Three fingers of a child's hand pull this trigger back to shut a toy grabber. Datum: the middle of its rear face at rest, X rearward, Y up, Z across.

- It fills an opening 61.4 mm high in a handle 16.4 mm thick.
- Above and below the opening are slots, 3.1 mm wide in Z, with floors at Y 37.7 and −38.1. Stops stand in them at X −27.1 and 36.
- Travel: 22.5 mm, with about 0.6 mm of play at rest.
- A 1.6 mm steel wire leaves forward at Y 9.9. Its far head, 3 mm across, is threaded through from behind; its near head, 4 x 0.7 mm, must bear at X −14.6.
- Pull: up to 100 N, sometimes by the lowest finger alone. It must not jam, and is never oiled.
- Numbers: 200,000 a year.

Jamming decides the shape. The lowest finger pulls about 31 mm off the wire, so the trigger needs long guides. The stops are 63.1 mm apart; less the travel and the play, that leaves sliders 40 mm long. They would lock only at a friction above 40 / (2 x 31) = 0.65, and dry ABS stays under that. They are 2.6 mm thick, with 0.25 mm of play a side.

The lowest finger alone also sets the depth of the upper slider. That pull presses its rear end with 100 x 31 / 40 = 78 N. A slider 6.35 mm deep at its root, 15 mm ahead of that end, would see 78 x 15 / 17.5 = 67 MPa, and ABS yields at about 45. So its inner edge slopes from Y 33.1 at the rear end down to Y 29.5 at the body's rear face. The root there is 7.95 mm deep and sees 78 x 13.5 / 27.4 = 38 MPa; the handle's slots are open down to Y 29.2, so it clears. The lower slider has the same slope.

The body is ABS, injection moulded, 12 mm thick, with three scallops between two horns. A slide cores it from behind and leaves 1.6 mm in the broad faces, so it is light and these faces do not sink. The horns, and the cusps between the scallops, stay about 3.5 mm thick and may show slight sink marks. The same opening lets the wire in. A 3.2 mm hole passes the small head and holds the large one: 100 N on the ring between 3.2 and 4 mm is 22 MPa, about half of what ABS stands.

CAD program (FreeCAD, mm):

```python
"""Trigger."""

import math
import FreeCAD as App
import Part
from FreeCAD import Vector

PALM, BACK = 1, -1
AXIS_HEIGHT = 46.7
WALL = 2
WIRE_Y = 3.9
REAR_HEAD = 4
SLIDE_PLAY = 0.25
HANDLE_TOP = 34.3
RAIL_TOP, RAIL_BOTTOM = 24.7, -36.7
TRIGGER_X, TRIGGER_Y, TRIGGER_DEPTH, TRIGGER_WALL, TRIGGER_EDGE, TRIGGER_DRAFT = 77.5, (RAIL_TOP + RAIL_BOTTOM) / 2, 12, 1.6, 0.7, 0.7
TRIGGER_HALF = (RAIL_TOP - RAIL_BOTTOM) / 2 - 0.4
TRIGGER_FRONT = [(-21, 28.2, 0), (-13.1, 25.4, 7.5), (-13.1, 16.6, 6), (-18.7, 9.6, 2.4), (-14.6, 3.2, 9)]
TRIGGER_HEEL = 1.5
SLIDER_FROM = 51
SLIDER_LENGTH = 40
SLIDER_THICKNESS = 2.6
LAND = 0.6
SLIDER_TO = SLIDER_FROM + SLIDER_LENGTH
HEAD_SEAT, WIRE_HOLE, HORN_CORE = -14.6, 3.2, -14.5


def tan(degrees):
    return math.tan(math.radians(degrees))


def outline(corners, inset=0, z=0):
    """A polygon with a radius at each corner, drawn in by inset (for counterclockwise corners), at height z."""
    points = [Vector(x, y, z) for x, y, radius in corners]
    arcs = []
    for i, point in enumerate(points):
        radius = corners[i][2]
        a = (point - points[i - 1]).normalize()
        b = (points[(i + 1) % len(points)] - point).normalize()
        turn = math.atan2(a.x * b.y - a.y * b.x, a.dot(b))
        corner = point + Vector(-a.y - b.y, a.x + b.x, 0) * (inset / (1 + a.dot(b)))
        if radius:
            radius -= math.copysign(inset, turn)
            setback = radius * math.tan(abs(turn) / 2)
            middle = corner + (b - a).normalize() * (radius / math.cos(turn / 2) - radius)
            arcs.append((corner - a * setback, middle, corner + b * setback))
        else:
            arcs.append((corner,))
    edges = []
    for i, arc in enumerate(arcs):
        if len(arc) == 3:
            edges.append(Part.Arc(*arc).toShape())
        edges.append(Part.LineSegment(arc[-1], arcs[(i + 1) % len(arcs)][0]).toShape())
    return Part.Wire(edges)


def across(points, width=120):
    """A side profile of (x, z) points, drawn out across Y."""
    corners = [Vector(x, -width / 2, z) for x, z in points]
    return Part.Face(Part.makePolygon(corners + corners[:1])).extrude(Vector(0, width, 0))


def drafted(corners, side, height, angle):
    """A level outline drawn out toward one side, with walls that lean in by angle."""
    return Part.makeLoft([outline(corners), outline(corners, height * tan(angle), side * height)], True, True)


def slider_tracks():
    """For the upper and the lower rail: the window's edge, the inside of the outer wall, and the way outward."""
    return (RAIL_TOP, HANDLE_TOP - WALL, 1), (RAIL_BOTTOM, WALL - AXIS_HEIGHT, -1)


def trigger_skin():
    """A bar with three finger scallops between two horns, and at each end a long slider that runs inside the handle's rail."""
    half = [(0, TRIGGER_HALF, TRIGGER_HEEL), (TRIGGER_FRONT[0][0], TRIGGER_HALF, 0), *TRIGGER_FRONT]
    plan = [*half, *[(x, -y, radius) for x, y, radius in half[::-1]]]
    palm, back = [drafted(plan, side, TRIGGER_DEPTH / 2, TRIGGER_DRAFT) for side in (PALM, BACK)]
    skin = palm.fuse(back).removeSplitter()
    rims = [e for e in skin.Edges if abs(abs(e.CenterOfMass.z) - TRIGGER_DEPTH / 2) < 1e-4]
    skin = skin.makeFillet(TRIGGER_EDGE, rims)
    sliders = []
    for edge, wall, way in slider_tracks():
        x0, x1, horn = SLIDER_FROM - TRIGGER_X, SLIDER_TO - TRIGGER_X, TRIGGER_FRONT[0][0] + 1
        inner, outer, root = edge + way * 0.4 - TRIGGER_Y, wall - way * (LAND + SLIDE_PLAY) - TRIGGER_Y, way * (TRIGGER_HALF - 1)
        profile = outline([(horn, root, 0), (horn, inner, 0), (x0, inner, 0.5), (x0, outer, 1), (x1, outer, 1), (x1, inner + way * 2, 0.5),
                           (0, inner - way * 1.6, 0), (-TRIGGER_HEEL, root, 0)], z=-SLIDER_THICKNESS / 2)  # the rear end deepens toward its root, where it bends most
        sliders.append(Part.Face(profile).extrude(Vector(0, 0, SLIDER_THICKNESS)))
    return skin.multiFuse(sliders).removeSplitter()


def trigger_core(reach=1):
    """The trigger is cored from behind; the wire's small head passes the hole in its upper cusp, and the large one stays"""
    half, y = TRIGGER_HALF - TRIGGER_WALL - 0.2, WIRE_Y - TRIGGER_Y
    front = [(HORN_CORE, half - 0.3, 0), (HORN_CORE, half - 1.3, 0), (-11.2, 22.5, 5), (-11.7, 16.5, 3), (HEAD_SEAT, y + REAR_HEAD / 2 + 0.2, 0), (HEAD_SEAT, y - REAR_HEAD / 2 - 0.3, 0), (-12.9, 3.5, 6)]
    mouth, depth = half + reach * tan(TRIGGER_DRAFT), TRIGGER_DEPTH / 2 - TRIGGER_WALL
    profile = outline([(reach, mouth, 0), *front, *[(x, -y, r) for x, y, r in front[::-1]], (reach, -mouth, 0)], z=-TRIGGER_DEPTH)
    core = Part.Face(profile).extrude(Vector(0, 0, 2 * TRIGGER_DEPTH))
    core = core.common(across([(x, way * (depth + x * tan(TRIGGER_DRAFT))) for x, way in ((reach, 1), (-25, 1), (-25, -1), (reach, -1))]))
    hole = Part.makeCylinder(WIRE_HOLE / 2, 6, Vector(HEAD_SEAT + 1, y, 0), Vector(-1, 0, 0))
    return core.fuse(hole).removeSplitter()


result = trigger_skin().cut(trigger_core()).removeSplitter()
Part.show(result)
```
